- Lower frame of a 70 g ducted quadcopter; 200,000 a year. Datum: centre of the rotor pattern on the ground, nose toward -y, z up, mm.
- Four motors, Ø7 x 16.7, shafts up, undersides at z 4.5, at (±40.5, ±29.5). Their leads end in plugs 3.2 x 3.9 x 1.15 and go to the middle. Motor caps sit at z 16.5, Ø9.2, with three loops hooking at z 14.2.
- Propellers sweep Ø43.2 above z 23.3. LED strips, 2.2 high, follow each duct.
- Infrared emitters, Ø3, look outward from (±42.5, 0), axis at z 24.3.
- Top covers: 1.4 mm screws from below at (±54.3, ±53.4), (±61, ±11), (±30, 0), (±16.9, 43.6).
- Chin: 28.6 wide ahead of y -7.6, screwed up against z 21.3 at (±17, -11.5). Its ears, Ø4.2, stand at (±16.4, -43.3) from z 22.3 to 24.5.
- Circuit board: underside z 25.5, screws (0, -2) and (0, 38.5), locating hole Ø2.4 at (0, 6).
- Battery slides in from the rear: body 27.6 wide, rails 29.8 wide from z 20.2 to 21.15. Ahead of its face at y -5.85, its latch, 6 wide, swings up to z 13.6, and its connector's nose, 6.2 x 3, lies at x 7.5, z 17.6.
- Any one foot takes 8 N.
- Moulds open in one line only.

One piece has to hold four motor axes, the board and the battery in line, so I mould it whole in white ABS, fed in the middle from inside. Floor and ring walls are 0.95 mm to save mass.

Each motor stands on a ledge in a cup whose rounded end is the foot. Three beads, 0.1 mm tight, grip the can. Three struts, 2.8 mm high, join the cup to the duct. Under 8 N each takes 2.7 N over 19.4 mm; held at both ends, the 1.5 mm struts see 26 N mm / 1.96 mm³ = 13 MPa.

The third strut is 3.2 mm wide and open below. The leads lie in it behind small nibs, and the plug passes edge on through the cup's slot and a hole in the floor.

Six hooks carry the battery rails, with ramps toward the rear. Windows above hooks and nibs let the straight-opening mould form them.

CAD program (build123d, mm):

```python
"""Frame."""

import math
from functools import cache
from build123d import *

WALL, STIFF_WALL = 0.95, 1.1
DRAFT = 0.75
SCREW_D = 1.4
PILOT_D, CLEAR_D, SINK_D = 1.1, 1.6, 2.9
SHORT_SCREW = 4
PILOT_SPARE = 0.6
CRUSH, CRUSH_R, CRUSH_L = 0.1, 0.4, 2.8  # ribs that grip the motors
ROTOR_X, ROTOR_Y = 40.5, 29.5
DUCT_R, RING_R = 24, 29.6
NOTCH_R = 2.8
FLOOR_Z = 21.3
SEAM_Z = 24.5
LIP_Z = 27
FRONT_ROOT, REAR_ROOT = -135, 123  # where each ring runs out on a tangent toward the body
BOWL = ((FLOOR_Z, 4), (22.3, 2.6), (24.2, 1.4), (LIP_Z, 0.4))  # height, set-back from the lip
LUG_R, LUG_D, LUG_Z, LUG_SEAT_Z = 27.6, 3.8, 22.6, 23.4
LUG_ANGLES = (-60, 42)  # on a front ring; the rear rings mirror them
BRIDGE_SCREW, TAIL_SCREW = (30, 0), (16.9, 43.6)
PEG_X, PEG_D, PEG_Z = 38.2, 4.2, 17.5
STRUT_W, CHANNEL_STRUT_W, CHANNEL_W, STRUT_H = 1.5, 3.2, 1.4, 2.8
STRUT_HUB_Z, STRUT_RING_Z, STRUT_END = 16.4, 22.7, 25.6
CHANNEL_ANGLE = 120
WIRE_HOLE, WIRE_HOLE_W = (25.1, 29.7), 2  # the motor's plug passes edge on
KEEPER_RADII, KEEPER_L, KEEPER_T, KEEPER_GAP = (12.5, 21.5), 1.2, 0.7, 0.6  # pairs of nibs that keep the leads in the channel
DUCT_SEAM_ANGLES = (112, -116)
MOTOR_D = 7
MOTOR_Z = 4.5
POD_R, CUP_TOP, CATCH_Z, CATCH_W, CATCH_OUT = 4.6, 16.5, 14.4, 2.6, 0.28
BODY_W = 14.3
OPENING_W = BODY_W + 0.25
TAIL_Y = 52
TAIL_W = 9.8
TAIL_CORNER_Y = 48
EAR_SCREW = (16.4, -43.3)
EAR_D = 4.2
CHIN_SCREW, CHIN_SEAT_Z = (17, -11.5), 20.2
BELLY_Z = 10.3
BAY_Y = -6
BELLY_TOP = BELLY_Z + STIFF_WALL
SIDE_EMITTER = (42.5, 0, 24.3)
PACK_W = 13.8
PACK_TOP = 20.2
RAIL_W = 14.9
RAIL_END_Y = 41
HOOK_YS, HOOK_L, HOOK_T, HOOK_Z = (1.25, 19, 36.5), 7.5, 1.2, PACK_TOP - 0.1
HOOK_RAMP = (2.5, 0.65)  # length and height of the lead-in; the pack's nose dips 0.25 between two hooks
LATCH_W = 8
LATCH_ROOM_Z = BELLY_TOP + 2.4
CHARGER_Z = 15
CHARGER_T = 0.8
CHARGER_TOP = CHARGER_Z + CHARGER_T
POWER_X = 7.5
POWER_SIZE = (7, 5.3, 3.6)
POWER_NOSE = (6.2, 5, 3)
POWER_Z = CHARGER_TOP + POWER_SIZE[2] / 2
BOARD_Z = 25.5
BOARD_T = 0.8
BOARD_TOP = BOARD_Z + BOARD_T
BOARD_SCREWS, BOARD_PIN, BOARD_PIN_D = ((0, -2), (0, 38.5)), (0, 6), 2.2
BOARD_RESTS = ((9, -2.65), (9, 13.6), (9, 29))
SIDES = (1, -1)
UP = (Align.CENTER, Align.CENTER, Align.MIN)


def polar(r, angle, about=(0, 0)):
    return about[0] + r * math.cos(math.radians(angle)), about[1] + r * math.sin(math.radians(angle))


def lean(height, draft=DRAFT):
    return abs(height) * math.tan(math.radians(draft))


def both(*points):
    """Each point (x, y) and its image on the other side of the aircraft."""
    return [(side * x, y) for x, y in points for side in SIDES]


def mirrored(half):
    """A closed outline from its half at positive x."""
    return [*half, *((-x, y) for x, y in reversed(half))]


def brick(xs, ys, zs):
    (x0, x1), (y0, y1), (z0, z1) = sorted(xs), sorted(ys), sorted(zs)
    return Solid.make_box(x1 - x0, y1 - y0, z1 - z0, Plane((x0, y0, z0)))


def prism(outline, start, end, draft=0.0, plane=Plane.XY):
    """An outline drawn at start and extruded to end, narrowing by the draft."""
    wire = lambda points, level: Wire.make_polygon([plane.from_local_coords((*p, level)) for p in points])
    if not draft:
        return Solid.extrude(Face(wire(outline, start)), plane.z_dir * (end - start))
    clockwise = sum((b[0] - a[0]) * (b[1] + a[1]) for a, b in zip(outline, [*outline[1:], outline[0]]))
    narrow = inset_line([outline[-1], *outline, outline[0]], math.copysign(lean(end - start, draft), clockwise))[1:-1]
    sides = [Face(Wire.make_polygon([plane.from_local_coords(p) for p in ((*outline[k - 1], start), (*outline[k], start), (*narrow[k], end), (*narrow[k - 1], end))]))
             for k in range(len(outline))]
    return Solid(Shell([Face(wire(outline, start)), *sides, Face(wire(narrow, end))]))


def rib(xs, ys, root, tip, draft=0.6, plane=Plane.XY):
    (x0, x1), (y0, y1) = sorted(xs), sorted(ys)
    return prism([(x0, y0), (x1, y0), (x1, y1), (x0, y1)], root, tip, draft, plane)


def post(at, d, root, tip, draft=DRAFT, plane=Plane.XY):
    """A round boss or core pin, d across at its root."""
    foot = Plane(plane.from_local_coords((*at, root)), x_dir=plane.x_dir, z_dir=plane.z_dir * (tip - root))
    if not draft:
        return Solid.make_cylinder(d / 2, abs(tip - root), foot)
    return Solid.make_cone(d / 2, d / 2 - lean(tip - root, draft), abs(tip - root), foot)


def turned(profile, at=(0, 0)):
    """A profile of (radius, height) revolved about an upright axis."""
    face = Face(Wire.make_polygon([(r, 0, z) for r, z in profile]))
    return Solid.revolve(face, 360, Axis.Z).moved(Pos(*at))


def pilot(at, mouth, tip, plane=Plane.XY):
    """The cored hole for a thread-forming screw, with its lead-in."""
    way = math.copysign(1, tip - mouth)
    end = tip + way * PILOT_SPARE
    hole = turned([(0, mouth), (SCREW_D / 2, mouth), (PILOT_D / 2, mouth + way * 0.25), (PILOT_D / 2, end), (0, end)], at)
    return hole.moved(plane.location)


def screw_sink(at, foot, seat, top):
    """A counterbore from foot up to the seat of the head, and the clearance hole above it."""
    return turned([(0, foot), (SINK_D / 2, foot), (SINK_D / 2, seat), (CLEAR_D / 2, seat), (CLEAR_D / 2, top), (0, top)], at)


def crush_ribs(d, root, way):
    """Three beads along a bore, with a lead-in, that are crushed by a can of diameter d."""
    tip = root + way * CRUSH_L
    profile = [(0, root), (CRUSH_R, root), (CRUSH_R - 0.025, tip - way * 0.7), (0.15, tip), (0, tip)]
    return [turned(profile, polar(d / 2 - CRUSH + CRUSH_R, a)) for a in (60, 180, 300)]


def inset_line(points, by):
    """A polyline moved to its right by a wall's thickness."""
    ways = [(Vector(b) - Vector(a)).normalized() for a, b in zip(points, points[1:])]
    sides = [Vector(w.Y, -w.X) for w in ways]
    moved = [Vector(p) + (a + b) * (by / (1 + a.dot(b))) for p, a, b in zip(points, [sides[0], *sides], [*sides, sides[-1]])]
    return [(p.X, p.Y) for p in moved]


def across(shape):
    return shape.mirror(Plane.YZ)


def four_ways(shape):
    """What is drawn about the origin for the front rotor at +x, at all four rotors."""
    front = shape.moved(Pos(ROTOR_X, -ROTOR_Y))
    rear = front.mirror(Plane.XZ)
    return [front, rear, across(front), across(rear)]


def ring_points(r, angles):
    """Places on the front ring at +x, and their images on the rear one."""
    return [(x, way * y) for x, y in (polar(r, a, (ROTOR_X, -ROTOR_Y)) for a in angles) for way in SIDES]


def lug_points():
    return ring_points(LUG_R, LUG_ANGLES)


def wing_plan(inset, z):
    """Two rings, the notch between them, and their tangents into the body."""
    r, root = RING_R - inset, 11
    front, rear = (ROTOR_X, -ROTOR_Y), (ROTOR_X, ROTOR_Y)
    notch = math.sqrt((RING_R + NOTCH_R) ** 2 - ROTOR_Y ** 2)
    meet = math.degrees(math.atan2(ROTOR_Y, notch))
    ahead, behind = polar(r, FRONT_ROOT, front), polar(r, REAR_ROOT, rear)
    roots = [(root, y + (x - root) / math.tan(math.radians(a))) for (x, y), a in ((behind, REAR_ROOT), (ahead, FRONT_ROOT))]
    with BuildSketch(Plane.XY.offset(z)) as plan:
        with BuildLine():
            Polyline(behind, *roots, ahead)
            ThreePointArc(ahead, polar(r, -45, front), polar(r, meet, front))
            ThreePointArc(polar(r, meet, front), (ROTOR_X + notch - NOTCH_R - inset, 0), polar(r, -meet, rear))
            ThreePointArc(polar(r, -meet, rear), polar(r, 45, rear), behind)
        make_face()
    return plan.sketch


def tail_plan(width, front, inset=0.0):
    return mirrored(inset_line([(0, TAIL_Y), (TAIL_W, TAIL_Y), (width, TAIL_CORNER_Y), (width, front)], inset)[1:])


@cache
def bowl(inset=0.0):
    """The underside of the rings, and the floor between them."""
    rows = inset_line([(z, -back_by) for z, back_by in (*BOWL, (LIP_Z + 1.5, 0))], inset)
    rows = rows if inset else rows[:-1]
    with BuildPart() as half:
        loft([wing_plan(-r, z) for z, r in rows])
        if inset:
            split(bisect_by=Plane.XY.offset(FLOOR_Z + inset))
    with BuildPart() as body:
        add([half.part, across(half.part)])
        add(prism(tail_plan(BODY_W, -30, inset + 0.1), LIP_Z + inset, FLOOR_Z + inset, 2))
    return body.part


def strut_top(r):
    return STRUT_HUB_Z + (STRUT_RING_Z - STRUT_HUB_Z) * (r - POD_R) / (DUCT_R - POD_R)


def strut(width):
    inner, wall = POD_R - 0.7, DUCT_R + 0.4
    side = [(POD_R, STRUT_HUB_Z), (wall, strut_top(wall)), (wall, FLOOR_Z + 0.3), (STRUT_END, FLOOR_Z + 0.3),
            (STRUT_END - 0.5, strut_top(STRUT_END) - STRUT_H - 0.1), (inner, strut_top(inner) - STRUT_H), (inner, STRUT_HUB_Z)]
    return prism(side, -width / 2, width / 2, plane=Plane.XZ)


def over_keepers(out):
    """The room above the nibs in the wide strut, from so far above its lower edge."""
    rooms = []
    for r in KEEPER_RADII:
        ends = (r - KEEPER_L / 2, r + KEEPER_L / 2)
        side = [*((a, strut_top(a) - STRUT_H + out) for a in ends), *((a, strut_top(a) + 0.5) for a in reversed(ends))]
        rooms += [prism(side, s * KEEPER_GAP / 2, s * (CHANNEL_W / 2 + 0.08), plane=Plane.XZ).rotate(Axis.Z, CHANNEL_ANGLE) for s in SIDES]
    return rooms


def lead_channel():
    """The way of the motor's leads and their flat plug: through the ledge under the can, up the cup's slot, under the wide strut, through the floor."""
    level, deck = POD_R + (FLOOR_Z + WALL - STRUT_HUB_Z) * (DUCT_R - POD_R) / (STRUT_RING_Z - STRUT_HUB_Z), FLOOR_Z + WALL + 0.1
    side = [(1.8, 0), (1.8, MOTOR_Z + 0.2), (3.2, MOTOR_Z + 0.2), (3.2, strut_top(3.2) - WALL), (level, FLOOR_Z), (WIRE_HOLE[0], FLOOR_Z),
            (WIRE_HOLE[0], deck), (STRUT_END + 1, deck), (STRUT_END + 1, 0)]
    plan = rib((1, 29), (-CHANNEL_W / 2 - 0.16, CHANNEL_W / 2 + 0.16), 0, 23, 0.55)
    hole = brick((STRUT_END + 0.1, WIRE_HOLE[1]), (-WIRE_HOLE_W / 2, WIRE_HOLE_W / 2), (FLOOR_Z - 0.1, deck))
    return (prism(side, -2, 2, plane=Plane.XZ) & plan).solid().fuse(hole).rotate(Axis.Z, CHANNEL_ANGLE).cut(*over_keepers(-0.3))


def motor_seat():
    """A drafted bore whose ribs grip the foot of the can; the cap grips its top."""
    r = MOTOR_D / 2
    bore = turned([(0, 2.2), (1.4, 2.2), (2.6, 3.0), (2.7, MOTOR_Z), (r, MOTOR_Z), (r + 0.14, CUP_TOP - 0.3), (r + 0.3, CUP_TOP), (0, CUP_TOP)])
    return bore.cut(*crush_ribs(MOTOR_D, MOTOR_Z, 1))


def pod():
    """A motor cup with its foot and catches, three struts, and the duct wall that they hang from."""
    with BuildPart() as part:
        with BuildSketch(Plane.XZ):
            with BuildLine():
                Polyline((0, 0), (1.1, 0), (1.9, 1.3), (POD_R - 0.15, 2.9), (POD_R, CATCH_Z), (POD_R, CUP_TOP), (0, CUP_TOP), close=True)
            corners = make_face().vertices()
            fillet([v for v in corners if 1 < v.X < 1.2 or 2 < v.Y < 3], 0.9)
        revolve(axis=Axis.Z)
        add(turned([(DUCT_R - 0.05, FLOOR_Z), (DUCT_R + WALL, FLOOR_Z), (DUCT_R + WALL, SEAM_Z), (DUCT_R, SEAM_Z)]))
        add([strut(CHANNEL_STRUT_W if a == CHANNEL_ANGLE else STRUT_W).rotate(Axis.Z, a) for a in (0, 120, 240)])
        catch = turned([(POD_R - 0.5, CATCH_Z), (POD_R + CATCH_OUT, CATCH_Z), (POD_R + CATCH_OUT, CATCH_Z + 0.5), (POD_R - 0.1, CUP_TOP - 0.1), (POD_R - 0.5, CUP_TOP - 0.1)])
        catch = (catch & brick((0, 6), (-CATCH_W / 2, CATCH_W / 2), (0, 20))).solid()
        add([catch.rotate(Axis.Z, a) for a in (60, 180, 300)])
        add(motor_seat(), mode=Mode.SUBTRACT)
        seam = prism([(DUCT_R - 0.2, -0.3), (DUCT_R + 0.15, 0), (DUCT_R - 0.2, 0.3)], FLOOR_Z + 0.7, SEAM_Z)
        add([seam.rotate(Axis.Z, a) for a in DUCT_SEAM_ANGLES], mode=Mode.SUBTRACT)
    return part.part


def frame_screws():
    return both(*lug_points(), BRIDGE_SCREW, TAIL_SCREW)


def hook_window(y, side):
    """The window over a hook of the battery bay; its floor is the hook's top, which runs out in a ramp toward the mouth."""
    front, rear, top = y - HOOK_L / 2, y + HOOK_L / 2, FLOOR_Z + WALL + 0.1
    outline = [(front, HOOK_Z), (rear - HOOK_RAMP[0], HOOK_Z), (rear, HOOK_Z - HOOK_RAMP[1]), (rear, top), (front, top)]
    return prism(outline, side * (PACK_W + 0.2), side * (RAIL_W + 0.2), plane=Plane.YZ)


def frame_pockets_above():
    """What the upper half of the mould sinks into the frame."""
    x, _, z = SIDE_EMITTER
    return [*(post(at, LUG_D, SEAM_Z, LIP_Z + 1, 0) for at in frame_screws()),
            *(post(at, PEG_D - 2 * WALL, FLOOR_Z + WALL + 0.1, PEG_Z + 1.2, 3) for at in both((PEG_X, 0))),
            *(rib((s * (x + 5.3), s * (x + 12)), (-1.7, 1.7), LIP_Z + 1, z - 1.4, 1) for s in SIDES),
            *(hook_window(y, s) for s in SIDES for y in HOOK_YS), *(window for room in over_keepers(KEEPER_T) for window in four_ways(room))]


def frame_pockets_below():
    """What the lower half of the mould sinks into the frame."""
    x, y = EAR_SCREW
    r = EAR_D / 2 + 0.15
    ear = post(EAR_SCREW, 2 * r + 0.15, FLOOR_Z - 1, LIP_Z + 1, 0.6).fuse(rib((12, x), (y - 8, y + r + 0.1), FLOOR_Z - 1, LIP_Z + 1))
    return [*four_ways(lead_channel()), ear, across(ear),
            *(screw_sink(at, FLOOR_Z - 0.1, LUG_SEAT_Z, SEAM_Z) for at in frame_screws()),
            *(pilot(at, FLOOR_Z, CHIN_SEAT_Z + SHORT_SCREW) for at in both(CHIN_SCREW))]


def chin_opening():
    return rib((-OPENING_W - 0.05, OPENING_W + 0.05), (-70, BAY_Y - 1.25), FLOOR_Z - 0.5, LIP_Z + 1, 0.6)


def end_wall(outline, y):
    """A drafted wall across the battery bay, that hangs from the first point of its outline."""
    top, thick = outline[0][1], 1.15
    return (prism(outline, -y - 2, -y + 2, plane=Plane.XZ) & rib((-15, 15), (y - thick / 2, y + thick / 2), top, BELLY_TOP, 0.6)).solid()


def arch(x, width, foot, top):
    """A drafted notch in the lower edge of such a wall."""
    r = width / 2 + 0.1
    return [(x - r - 0.08, foot), (x - r, top + 0.1), (x + r, top + 0.1), (x + r + 0.08, foot)]


def bay_wall():
    """It lets the latch and the nose of the pack's socket through, and shields the plug from all else."""
    top, foot, inner, latch = FLOOR_Z + 0.1, 12.2, 13.1, LATCH_W / 2 + 0.4
    return end_wall([(-inner, top), (-foot, BELLY_TOP + 1.2), (1.2 - foot, BELLY_TOP + 0.1), (-latch, BELLY_TOP + 0.1), (-latch, LATCH_ROOM_Z),
                     *arch(POWER_X, POWER_NOSE[0] + 0.3, LATCH_ROOM_Z, POWER_Z + POWER_NOSE[2] / 2 + 0.2), (foot, LATCH_ROOM_Z), (inner, top)], BAY_Y - 0.6)


deck = FLOOR_Z + WALL
with BuildPart() as frame:
    add(bowl())
    add(bowl(WALL).cut(*(post(at, LUG_D, SEAM_Z, FLOOR_Z, 0) for at in both(*lug_points(), TAIL_SCREW))), mode=Mode.SUBTRACT)
    with GridLocations(2 * ROTOR_X, 2 * ROTOR_Y, 2, 2):
        Cylinder(DUCT_R + WALL / 2, 30, align=UP, mode=Mode.SUBTRACT)
    add(four_ways(pod()))
    add(chin_opening(), mode=Mode.SUBTRACT)
    # screw lugs, and the pegs under the bridges
    add([post(at, LUG_D, SEAM_Z, LUG_Z, 0) for at in both(*lug_points())])
    add([post(at, LUG_D + 0.7, deck - 0.1, SEAM_Z, 0) for at in both(BRIDGE_SCREW)])
    add([turned([(0, PEG_Z), (0.9, PEG_Z), (1.6, PEG_Z + 0.4), (PEG_D / 2 - 0.1, PEG_Z + 1.2), (PEG_D / 2, deck - 0.1), (0, deck - 0.1)], at) for at in both((PEG_X, 0))])
    # posts for the flight board and the chin, cradles for the side emitters
    add([post(at, 3.1, deck - 0.1, BOARD_Z) for at in (*BOARD_SCREWS, *both(CHIN_SCREW))])
    add([post(at, 1.5, deck - 0.1, BOARD_Z) for at in both(*BOARD_RESTS)])
    add(post(BOARD_PIN, BOARD_PIN_D + 0.2, deck - 0.1, LIP_Z, 1.5))
    x, _, z = SIDE_EMITTER
    cradle = brick((x + 1.6, x + 3), (-2.5, 2.5), (deck - 0.1, z)) - post((0, z), 3.06, x, x + 4, 0, Plane.YZ)
    add([cradle, across(cradle)])
    # battery bay: end wall, skirts and hooks
    add(bay_wall())
    low = HOOK_Z - HOOK_T
    add([brick((s * (RAIL_W + 0.2), s * (RAIL_W + 0.2 + WALL)), (BAY_Y, RAIL_END_Y), (low, FLOOR_Z + 0.1)) for s in SIDES])
    for y in HOOK_YS:
        hook = prism([(PACK_W + 0.2, y - HOOK_L / 2), (PACK_W + 0.2, y + HOOK_L / 2 - 1), (RAIL_W + 0.2, y + HOOK_L / 2), (RAIL_W + 0.2, y - HOOK_L / 2)], low, HOOK_Z)
        add([hook, across(hook)])
    add([*frame_pockets_above(), *(pilot(at, BOARD_Z, BOARD_TOP - SHORT_SCREW) for at in BOARD_SCREWS)], mode=Mode.SUBTRACT)
    add(frame_pockets_below(), mode=Mode.SUBTRACT)

result = frame.part
```
